The welded base of a 3500 kg laser cutting machine needs a rear wall. It ties floor, deck and side tubes together, stands on two feet, and lets scrap and fume out. Positions in mm: x from the machine's centre, seen from behind, z from the workshop floor.

- Inside it meets the floor plate (z 215 to 240), the deck (z 680 to 710), 100 mm square tubes centred at x ±910, z 190 and 660, and two 25 mm partitions, whose inner faces lie at x -400 and 500. The base is 1920 wide.
- Foot plates: x 850 to 960 on each side, underside z 85. The foot's axis lies 25 mm inside the wall's inner face. One foot may take 17 kN when the machine rocks.
- Fork truck: free below z 215 between the feet.
- Scrap drawer: 896 wide, centred at x 50, z 330 to 436. 1500 m³/h of fume passes above it.
- Supply lines: 120 wide at x -867 and 779, z 330 to 590.
- Fume duct outside: M5 at x -252 and 348, z 273 and 653.
- M16 cable gland: x -460, z 560.
- 200 a year.

One flat plate can do all of this, so I cut the wall from 25 mm S235. It is relieved and painted with the welded base.

The outline is 1920 mm wide. Its lower edge lies at z 215, level with the floor plate's underside, which leaves the forks their way. At each end a leg 110 mm wide runs down to z 85 beside the foot plate. The lower tubes stay open through 74 x 56 mm holes, so a leg keeps 36 x 25 = 900 mm² there. Under 17 kN that is 19 MPa in direct compression. The foot's axis lies 37.5 mm inside the wall's middle; if the leg took this bending alone, it would add 17000 x 37.5 / (36 x 25² / 6) = 170 MPa. The sum, 189 MPa, is still below 225, the yield of S235 at this thickness.

The middle opening is 900 x 310 mm. The drawer has 2 mm on each side, and 184 mm stays free above it: 0.417 m³/s / (0.9 x 0.184 m²) = 2.5 m/s. Two openings of 120 x 260 mm pass the supply lines.

The duct's M5 threads are blind, 11 mm deep, and the gland's M16 x 1.5 thread goes through. These small holes are drilled and tapped after cutting.

The model, in CadQuery:

```python
"""Rear plate."""

import cadquery as cq


def pair(half, centre=0):
    return (centre - half, centre + half)


MIDDLE = 50  # x of the work area's centre
BASE_X, BASE_TOP = 960, 710  # half width, height
PLATE = 25
SKIRT = 215
SOLE_Z = 85
LEG = 110
CHAMBER = pair(450, MIDDLE)  # fume chamber between the partitions
FOOT_X = 905
RUNNER_Z = 330
DUCT_X = 48
DUCT_H = 414
RECESS_Z = 463
DUCT_HOLES = [(x, z) for x in pair(300, DUCT_X) for z in pair(DUCT_H / 2 - 17, RECESS_Z)]
RECESS_X = (-867, 779)
INTERLOCK_GLAND = (-460, 560)


def tapped(body, points, thread, depth, pitch):
    """Blind threads, drilled three pitches deeper."""
    face = cq.Workplane("XZ", origin=(0, -PLATE / 2, 0)).pushPoints(points)
    thread_holes = face.circle(thread / 2).extrude(-depth)
    drill_holes = face.circle(round(thread - pitch, 1) / 2).extrude(-(depth + 3 * pitch))
    return body.cut(thread_holes).cut(drill_holes)


def rounded(x, z, r):
    return (
        cq.Workplane("XY")
        .box(x[1] - x[0], 2 * PLATE, z[1] - z[0])
        .edges("|Y")
        .fillet(r)
        .translate((sum(x) / 2, 0, sum(z) / 2))
    )


def end_wall():
    leg = BASE_X - LEG
    outline = [(-BASE_X, SOLE_Z), (-leg, SOLE_Z), (-leg, SKIRT), (leg, SKIRT), (leg, SOLE_Z), (BASE_X, SOLE_Z), (BASE_X, BASE_TOP), (-BASE_X, BASE_TOP)]
    wall = cq.Workplane("XZ").polyline(outline).close().extrude(PLATE / 2, both=True)
    for x in pair(FOOT_X):  # the open ends of the lower tubes
        wall = wall.cut(rounded(pair(37, x), (160, 216), 3))
    return wall


plate = end_wall()
plate = plate.cut(rounded(CHAMBER, (RUNNER_Z - 20, 620), 10))  # drawer and fume
for x in RECESS_X:  # supply lines
    plate = plate.cut(rounded(pair(60, x), (330, 590), 10))
plate = tapped(plate, DUCT_HOLES, 5, 11, 0.8)
plate = plate.cut(cq.Workplane("XZ").pushPoints([INTERLOCK_GLAND]).circle(16 / 2).extrude(PLATE, both=True))

result = plate
```
